Under a 32 t bulldozer, openings in the hull floor give access from below and need guards against stones and soil. Take the centre of an opening as datum. The opening is 480 mm long and 440 mm wide. The floor is 20 mm plate with M16 threads at -300, 0 and 300 mm along and ±370 mm across. The hull's side plates stand at ±475 mm and reach 25 mm below the floor; nothing may hang lower than they do. When the machine sinks onto its belly, soil presses with up to 51 kPa. Water that gets into the hull must run out. Yearly need: 36.

The depth of 25 mm decides the thickness. A 12 mm plate and a 10 mm M16 bolt head make 22 mm, so the heads stay 3 mm above the side plates' edges. With 16 mm plate they would stand 1 mm below them.

Soil at 51 kPa bends the plate over the opening by about 0.35 × 0.051 × 440²/12² = 24 MPa, far below the yield of S355. A sharp stone can still dent it, and then it is replaced.

The guard is laser-cut, 680 × 820 mm, with 40 mm corners and six 17.5 mm holes. A 30 mm hole in the middle drains the hull. It weighs about 52 kg, so it is lowered on a jack.

The model, in FreeCAD:

```python
"""Belly guard."""

import FreeCAD as App
import Part
from FreeCAD import Vector

CLEAR = {3: 3.4, 5: 5.5, 6: 6.6, 8: 9, 10: 11, 12: 13.5, 16: 17.5, 20: 22, 24: 26, 30: 33}  # ISO 273, medium
GUARD_T = 12
GUARD_BOLTS = [(x, y) for x in (-300, 0, 300) for y in (-370, 370)]


def panel(x0, x1, y0, y1, r):
    plate = Part.makeBox(x1 - x0, y1 - y0, GUARD_T, Vector(x0, y0, -GUARD_T))
    corners = [e for e in plate.Edges if e.BoundBox.ZLength > GUARD_T / 2]
    return plate.makeFillet(r, corners)


def holes(d, *points):
    return [Part.makeCylinder(d / 2, GUARD_T + 2, Vector(x, y, -GUARD_T - 1)) for x, y in points]


def make_belly_guard():
    guard = panel(-340, 340, -410, 410, 40)
    cutters = holes(CLEAR[16], *GUARD_BOLTS)
    cutters += holes(30, (0, 0))  # drain
    return guard.cut(cutters)


result = make_belly_guard()
Part.show(result)
```
